- The face of a milling vise that touches the work; the user changes it himself when it is dented.
- One pattern must serve both jaws: 6,000 a year for 3,000 vises.
- Datum: rail surface, at the jaw's centre.
- Behind it is an iron jaw, 97 mm wide and 29.5 mm high, with two M6 threads at 32 mm either side of centre, 16.5 mm up and 13 mm deep.
- M6×16 cap screws, heads 10 mm across and 6 mm high, must not touch the work.
- Clamping force 19 kN; the work may be hard or rough-sawn.
- Grip at least 28 mm deep, on jaws of the 100 mm class.
- It must not scrape the rails, which are soft iron.

The face must resist dents, so it is C45, milled from flat bar, hardened and ground all over.

At 100 × 31 mm it overlaps the iron jaw by 1.5 mm at each side and 2.5 mm at the top, so work meets hard steel first. Its lower edge lies 1 mm off the rails, because the 6.6 mm holes let the plate drop 0.3 mm on its M6 screws: a gap of 0.1 mm would be 0.2 mm short, and a newly changed plate could land on the rails and scrape them. The holes lie at mid-height, 15.5 mm from either long edge, so a plate fitted upside down sits no lower. Either way up it still clears the rails by 0.7 mm when it has dropped.

The thickness follows from the screws. A head is 6 mm high and I keep 4.5 mm of steel under it, so 11 mm leaves the head 0.5 mm below the face. The screw then reaches 11.5 mm into the 13 mm thread and pulls up before it bottoms. Clearance holes of 6.6 mm and counterbores of 11 mm allow for some error in the hole spacing. The holes are symmetrical about the centre, so the same plate fits either jaw.

The outer edges have a 0.3 mm chamfer all round. Left sharp, on hardened, ground steel that stands out past the jaw, they could cut the user's fingers. Between the chamfers the face is still 30.4 mm high, against the 28 mm of grip asked for.

CAD program (CadQuery, mm):

```python
"""Jaw plate. Its back lies on z = 0, the rails on y = 0."""

import cadquery as cq

PLATE_T, PLATE_W, PLATE_H = 11, 100, 31
PLATE_LIFT = 1  # nominal gap between the plate and the rails; the plate can drop 0.3 on its screws
PLATE_EDGE = 0.3  # chamfer on all outer edges, for the user's fingers
PLATE_HOLE_Y, PLATE_HOLE_Z, PLATE_SEAT = 32, 16.5, 4.5

plate = (
    cq.Workplane("XY", origin=(0, PLATE_LIFT, 0))
    .box(PLATE_W, PLATE_H, PLATE_T, centered=(True, False, False))
    .edges()
    .chamfer(PLATE_EDGE)
    .faces(">Z")
    .workplane(origin=(0, 0, PLATE_T))
    .pushPoints([(PLATE_HOLE_Y, PLATE_HOLE_Z), (-PLATE_HOLE_Y, PLATE_HOLE_Z)])
    .cboreHole(2 * 3.3, 2 * 5.5, PLATE_T - PLATE_SEAT)
)

result = plate
```
